A robot's joint drive carries its servo electronics on its rear end, and this part guards them against knocks and loose cables.

- The drive's rear face is flat and 82 mm across. It has three M3 threads, 4 mm deep, on a 71 mm circle, at 60, 180 and 300 degrees.
- A round circuit board, 56 mm across, is centred on the axis. Its upper side lies 12.6 mm above that face.
- Two power plugs stand on the board, centred 19 mm from the axis on opposite sides. Their tops are 36.6 mm above the face. They must plug in and out with this part in place, and the leads leave to the rear.
- Indoor use, no load but handling.
- 25 a year.

The board needs cover all round, yet its plugs have to stay within reach. So the part is a cup with an open end. It is 62 mm across with a 1.5 mm wall, which leaves 1.5 mm round the board. At 31 mm high it ends 5.6 mm below the plugs' tops, so fingers can grip them. The 52 mm mouth leaves 7 mm outside each plug's centre, and its lip still covers the board's edge.

A flange 80 mm across and 3 mm thick takes the three M3 screws. With 6 mm screws, 3 mm goes into the 4 mm threads. The heads fit between the cup's wall and the flange's edge.

All of it is round except the three holes, so I turn it from 6061 in two chuckings and drill it on the mill. Anodising finishes it.

CAD program (FreeCAD, mm):

```python
"""Hip cap."""

import math
import FreeCAD as App
import Part
from FreeCAD import Vector

M3_CLEAR = 3.4  # clearance hole
LEAD_IN = 0.4  # chamfer on bores, spigots and shaft ends
CAP_D, CAP_H, CAP_WALL, CAP_PCD, CAP_FLANGE_T, CAP_MOUTH = 62, 31, 1.5, 71, 3, 52
HIP_BODY_D = 82


def polar(r, angle):
    return r * math.cos(math.radians(angle)), r * math.sin(math.radians(angle))


def circle_of(pcd, n, first=None):
    """n places on a bolt circle; the first lies half a step from x."""
    return [polar(pcd / 2, (180 / n if first is None else first) + 360 * k / n) for k in range(n)]


def half_section(corners):
    """The (r, z) outline of a round piece; a third number chamfers that corner."""
    points = []
    for before, corner, after in zip(corners[-1:] + corners[:-1], corners, corners[1:] + corners[:1]):
        here = Vector(corner[0], 0, corner[1])
        if len(corner) > 2:
            for other in (before, after):
                direction = Vector(other[0], 0, other[1]) - here
                direction.normalize()
                points.append(here + direction * corner[2])
        else:
            points.append(here)
    return Part.Face(Part.makePolygon(points + points[:1]))


def cap_holes():
    return circle_of(CAP_PCD, 3, 60)


r = CAP_D / 2
profile = half_section([(r - CAP_WALL, 0, LEAD_IN), (HIP_BODY_D / 2 - 1, 0), (HIP_BODY_D / 2 - 1, CAP_FLANGE_T, LEAD_IN), (r, CAP_FLANGE_T),
                        (r, CAP_H, 3), (CAP_MOUTH / 2, CAP_H, LEAD_IN), (CAP_MOUTH / 2, CAP_H - 3), (r - CAP_WALL, CAP_H - 3)])
cap = profile.revolve(Vector(0, 0, 0), Vector(0, 0, 1), 360)
for x, y in cap_holes():
    cap = cap.cut(Part.makeCylinder(M3_CLEAR / 2, CAP_FLANGE_T, Vector(x, y, 0)))

result = cap
Part.show(result)
```
